A battery toy, made 100,000 times a year, needs one piece to hold its slide switch down in a moulded pocket while a child's finger pushes on the knob from below with up to 10 N. Measured from the middle of the switch's back, the body reaches 6.35 mm each way along its length and 3.35 mm across; three solder tags, 1.3 by 0.8 mm, stand up from that back at 0 and ±4.7 mm, with wires on them; and two pillars, 4.1 mm across with 1.6 mm holes, end level with it at ±9.5 mm. It works indoors and dry.

The piece has to bridge two pillars, press on the switch's back and let three live tags through, so it must insulate. I mould it in ABS, as a flat plate for a simple two-plate mould.

It is 1.5 mm thick, as wide as the switch at 6.7 mm, and rounded about its two 2.3 mm holes for 2 mm thread-forming screws. One slot of 11.4 by 1.6 mm passes all three tags with at least 0.35 mm to spare, and is simpler to mould than three small windows.

The slot leaves two strips of 2.55 mm. Under 10 N, spread over the switch's length, the bending moment in the middle is 32 N mm. On a section modulus of 1.9 mm³ that makes 17 MPa, under half of what ABS bears. The plate is symmetrical, so it can't be fitted the wrong way round.

The part in build123d (millimetres):

```python
"""Switch clamp."""

from build123d import *

CLEAR_D = 2.3
SWITCH = (12.7, 6.7, 6.4)
SWITCH_PITCH = 4.7
CLAMP_T, CLAMP_SCREW_X = 1.5, 9.5

with BuildPart() as clamp:
    with BuildSketch():
        SlotCenterToCenter(2 * CLAMP_SCREW_X, SWITCH[1])
        Rectangle(2 * SWITCH_PITCH + 2, 1.6, mode=Mode.SUBTRACT)
        with Locations((CLAMP_SCREW_X, 0), (-CLAMP_SCREW_X, 0)):
            Circle(CLEAR_D / 2, mode=Mode.SUBTRACT)
    extrude(amount=CLAMP_T)

result = clamp.part
```
